- This part joins two air pistons in line and pushes a spindle's drawbar forward to free the tool. It also feeds air to the rear piston and a little down the drawbar, to clean the tool's taper.
- z = 0 is its striking face at rest; z runs rearward.
- Struck nut: 19 mm across with a 12 mm bore, its face at z = −1 on an empty spindle and −3 with a tool. The drawbar's 3 mm air bore opens inside it.
- Front piston, aluminium: z = 14 to 25, bore 12.1 mm, with a 12.5 × 1.5 mm O-ring in a 16 mm seat in its front face.
- Rear piston's stem: 14 mm bore from z = 25 to 31, with 3 mm cross holes at z = 28; M12 coarse thread from z = 31 to 50; then an open bore to its rear face.
- Air: 5 to 6 bar, through a 4 mm inlet outside the stem. Thrust: up to 8.9 kN.
- We need 1,500 a year.

A hollow bolt does all of these jobs. Its 19 mm head covers the O-ring seat and clamps the front piston against the rear one's stem, with 16 mm of M12 thread engaged.

The head is 14 mm long, which carries the striking face to within 1 mm of the nut on an empty spindle. It meets the nut on a ring from 12 to 17 mm: 8.9 kN / 114 mm² = 78 MPa at most, with a blow at every tool change. So the pusher is turned from 42CrMo4 and its first 3 mm are induction-hardened to 50 HRC.

Air enters by a 3 mm cross hole at z = 28. The stem's bore leaves a 1 mm gap round the shank there, so the holes need not line up when the thread comes tight. A 5 mm bore leads the air rearward. Forward, only a 1.5 mm orifice is open. It has 14% of the inlet's area, so cleaning the taper costs the pistons little pressure.

Two flats, 17 mm across, take a spanner at the front.

The model, in OpenSCAD:

```openscad
// Pusher. Bolts the pistons together; its orifice bleeds air down the drawbar to clean the taper.

$fn = 96;

NECK_D = 19;
SPANNER = 17;
SPANNER_L = 6;
PISTON_T = 11;
PUSHER_HEAD = 14;
PUSHER_L = 47;
GALLERY_L = 6;
PUSHER_THREAD_D = 12;
BEVEL = 1;

POINT = tan(31) / 2;  // length of a drill's point for each mm of its diameter
eps = 0.01;

// A drilled hole from the origin down along -z, with the drill's point below its depth
module drill(d, depth) {
    rotate_extrude()
        polygon([
            [0, eps],
            [0, -depth - d * POINT],
            [d / 2, -depth],
            [d / 2, eps]
        ]);
}

module flats(across, z0, z1) {
    for (side = [-1, 1])
        translate([-across, side * across - across / 2, z0 - eps])
            cube([2 * across, across, z1 - z0 + eps]);
}

module body() {
    rotate_extrude()
        polygon([
            [0, 0],
            [NECK_D / 2 - BEVEL, 0],
            [NECK_D / 2, BEVEL],
            [NECK_D / 2, PUSHER_HEAD],
            [PUSHER_THREAD_D / 2, PUSHER_HEAD],
            [PUSHER_THREAD_D / 2, PUSHER_L - BEVEL],
            [PUSHER_THREAD_D / 2 - BEVEL, PUSHER_L],
            [0, PUSHER_L]
        ]);
}

difference() {
    body();
    flats(SPANNER, 0, SPANNER_L);

    // way
    translate([0, 0, PUSHER_L])
        drill(5, 38);

    // orifice
    rotate([180, 0, 0])
        drill(1.5, 9);

    // air way
    translate([PUSHER_THREAD_D / 2, 0, PUSHER_HEAD + PISTON_T + GALLERY_L / 2])
        rotate([0, 90, 0])
            drill(3, PUSHER_THREAD_D + 1);
}
```
